This shaft carries the drive of a robot's last axis from a motor behind the elbow to a mitre gear in the wrist. A 50:1 reducer follows, and the spray nozzle is 220 mm from the last axis.

Positions along the shaft, in mm from one datum plane:

- Motor coupling: square socket, 6 across flats, from -4 to 6, then an 8 mm bore to 18. The motor is pushed on and pulled off blind.
- Lip seal for 8 mm at 434 to 439. The shaft is put in from the front, square end first, through this seal.
- Ball bearing, 8 mm bore, at 440 to 447. It must let the shaft slide.
- A tube of 9 mm bore surrounds the shaft from 452. In its end, at 572.5 to 577.5, a ball bearing of 8 mm bore has to hold the shaft endwise.
- Mitre gear, bore 8, at 578 to 588, with a key 2 × 2 × 8.

Torque 0.32 N·m, 0.95 peak; 4,170 rpm. 300 a year.

The free span of 420 mm between coupling and first bearing settles the diameter. With pinned ends an 8 mm steel shaft whirls at about 5,500 rpm, while 6 mm would do so at 4,100, below running speed. At peak torque the 8 mm shaft winds up by 1 degree. After the 50:1 reducer that moves the nozzle by 0.08 mm.

It is C45, 591 mm long, sawn, turned at its ends and ground to 7.98 mm, so bearing and gear slide on. One short seat, 8.007 mm across, is tight in the front bearing and alone holds the shaft endwise.

The rear end is a square of 5.97 mm, 11 mm long and 6.9 over its rounded corners. It enters the socket with little play. The neck is thinner than the seal's lip, and a 2 mm cone leads the lip on to the full diameter without cutting it.

A round-ended seat, 1.2 mm deep, takes the mitre gear's key.

The model, in CadQuery:

```python
"""Twist shaft."""

import cadquery as cq

FOREARM_LENGTH = 595
LEAD_IN = 0.5
SHAFT_D, SHAFT_START = 8, -3
SQUARE = 6
SQUARE_D = 6.9
SQUARE_L = 11
MITRE_BACK = 17.5  # from the wrist's centre, at 595, back to the end of the tube round this shaft
END_PLAY = 0.3
SMALL_BEARING = (8, 16, 5, 10.6)
PLAY = 0.03
PUSH_FIT = 0.02

# A parallel key (DIN 6885 A) along z, on the +x side of its shaft; depth is that of its seat.
KEY_WIDTH, KEY_LENGTH, KEY_DEPTH = 2, 8, 1.2
SMALL_MITRE_KEY_Z = 12.5
SHAFT_TIP = 7

TUBE_END = FOREARM_LENGTH - MITRE_BACK
TWIST_SEAT = (SHAFT_D + 0.007, TUBE_END - SMALL_BEARING[2], TUBE_END - END_PLAY)  # k5: the tight seat that keeps the twist shaft in its place


def shaft_section():
    """The rear end is thinner than the lip of its seal, and a cone leads that on to the shaft."""
    end, r, neck, shoulder = FOREARM_LENGTH - SHAFT_TIP, (SHAFT_D - PUSH_FIT) / 2, SQUARE_D / 2, SHAFT_START + SQUARE_L
    d, z0, z1 = TWIST_SEAT
    return [
        (0, SHAFT_START),
        (neck - 1, SHAFT_START),
        (neck, SHAFT_START + 1),
        (neck, shoulder + 1),
        (r, shoulder + 3),
        (r, z0),
        (d / 2, z0),
        (d / 2, z1),
        (r, z1),
        (r, end - LEAD_IN),
        (r - LEAD_IN, end),
        (0, end),
    ]


shaft = cq.Workplane("XZ").polyline(shaft_section()).close().revolve(360, (0, 0, 0), (0, 1, 0))

key = (
    cq.Workplane("YZ", origin=(SHAFT_D / 2 - KEY_DEPTH, 0, FOREARM_LENGTH - SMALL_MITRE_KEY_Z))
    .slot2D(KEY_LENGTH, KEY_WIDTH, 90)
    .extrude(KEY_WIDTH)
)

flats = (
    cq.Workplane("XY", origin=(0, 0, SHAFT_START - 1))
    .rect(2 * SHAFT_D, 2 * SHAFT_D)
    .rect(SQUARE - PLAY, SQUARE - PLAY)
    .extrude(SQUARE_L + 1)
)

result = shaft.cut(key).cut(flats)
```
